In a small 200 V motor, this part keeps the copper winding away from the laminated stator core and from the earthed tube inside it. Sizes in mm, heights outward from each end face of the core.
- Core: 66 outside, bore 27, 22 long. Twelve slots run from radius 21 to 31.6 between parallel teeth 4 wide, with corners of 1.8 and mouths of 2.5.
- Winding: 480 wires of 0.212 copper in each slot, laid in through the mouth. The coil ends fill radius 17 to 29.7, up to height 14.
- A strip of polyester film, 7.5 wide, 0.35 thick and 29 long, shuts each slot's mouth from inside once the wire is in. It lies at radius 29.7 to 30.05 and stands 3.5 past each end face.
- A cap over each coil end rests its rim, radius 30.6 to 31.8, at height 1.2. Its 33.1 hole needs centring between heights 14 and 15.2.
- The tube is up to 29.8 across beside the lower coil end. The rotor's bore is 66.5.
- 1,500 V for one minute; 130 °C in a fault; must not feed a fire.
- 20,000 a year.

Twelve slots and both end faces need a barrier that wire tension cannot shift. It is moulded directly on the core in flame-retardant PBT-GF30. The twelve linings join a cheek at each end, so the part is locked on by form.

The linings are 1.3 thick at the upper end and 1.04 at the lower, because the mould's cores need 0.6° of draft. At the thinnest point the test puts 1,500 / 1.04 = 1,440 V on each millimetre, a small part of what PBT withstands. The copper takes 480 × 0.035 = 17 mm² of about 53 in the lined slot, inside the film strip, which leaves room for enamel and loose laying. Each lining stays open at the mouth to let the wire in. There the film strip, not this part, keeps the copper off the bare tooth tips; it laps the opening by at least 2.2 on each side.

The cheeks are 1.2 thick and 64 across: enough to seat the cap rims, yet 1.25 inside the rotor's bore. A collar at each end keeps the coils off the tube. It stands 15.2 high, 1.2 past the coils, and its 32.6 end centres the cap with 0.25 of radial play.

CAD program (build123d, mm):

```python
"""Core insulation. Slot linings, with a cheek and a collar at each end, moulded on the stator core.

Z counts upward from the core's lower end face.
"""

from math import radians, tan
from build123d import *

STACK_H = 22
STATOR_R = 33
SLOTS, TOOTH_W, SLOT_R0, SLOT_R1, SLOT_CORNER, SLOT_MOUTH = 12, 4, 21, 31.6, 1.8, 2.5
PLASTIC, PLASTIC_DRAFT = 1.2, 0.6
LINING, CHEEK_R, SPOOL_R, SPOOL_T, SPOOL_DRAFT = 1.3, 32, 15.3, 1, 1
COIL_H = 14
OUTWARD = (Align.MIN, Align.CENTER)


def lean(height, draft):
    return height * tan(radians(draft))


def section(*corners):
    """A half section to revolve, from corners (r, z) or (r, z, fillet radius)."""
    with BuildSketch(Plane.XZ) as half:
        Polygon(*[c[:2] for c in corners], align=None)
        for r, z, radius in (c for c in corners if len(c) == 3):
            fillet(half.vertices().sort_by_distance((r, z, 0))[0], radius)
    return half.sketch


def stator_slot(inset):
    """The slot between the first two teeth, less a lining of this thickness."""
    with BuildSketch() as slots:
        Circle(SLOT_R1 - inset)
        Circle(SLOT_R0 + inset, mode=Mode.SUBTRACT)
        with PolarLocations(0, SLOTS):
            Rectangle(STATOR_R, TOOTH_W + 2 * inset, align=OUTWARD, mode=Mode.SUBTRACT)
    slot = slots.faces().sort_by(Axis((0, 0, 0), Vector(1, 0).rotate(Axis.Z, 180 / SLOTS)))[-1]
    return slot.fillet_2d(SLOT_CORNER - inset, slot.vertices())


slope, collar = lean(COIL_H, SPOOL_DRAFT), COIL_H + PLASTIC
with BuildPart() as way:  # the room for the wire, open at the slot's mouth
    extrude(Pos(Z=STACK_H + PLASTIC) * stator_slot(LINING), -STACK_H - 2 * PLASTIC, taper=-PLASTIC_DRAFT)
    with BuildSketch(Plane.XY.offset(STACK_H + PLASTIC)):
        with PolarLocations(SLOT_R1, 1, 180 / SLOTS):
            Rectangle(SLOT_R1 - SLOT_R0, SLOT_MOUTH)
    extrude(amount=-STACK_H - 2 * PLASTIC, taper=-PLASTIC_DRAFT)
with BuildPart() as insulation:
    revolve(section((SPOOL_R - slope, 0), (SPOOL_R, -collar), (SPOOL_R + SPOOL_T, -collar),
                    (SPOOL_R + SPOOL_T + slope, -PLASTIC, PLASTIC / 3), (CHEEK_R, -PLASTIC), (CHEEK_R, 0)))
    mirror(about=Plane.XY.offset(STACK_H / 2))
    with BuildSketch():
        with PolarLocations(0, SLOTS):
            add(stator_slot(0))
    extrude(amount=STACK_H)
    with PolarLocations(0, SLOTS):
        add(way.part, mode=Mode.SUBTRACT)

result = insulation.part
```
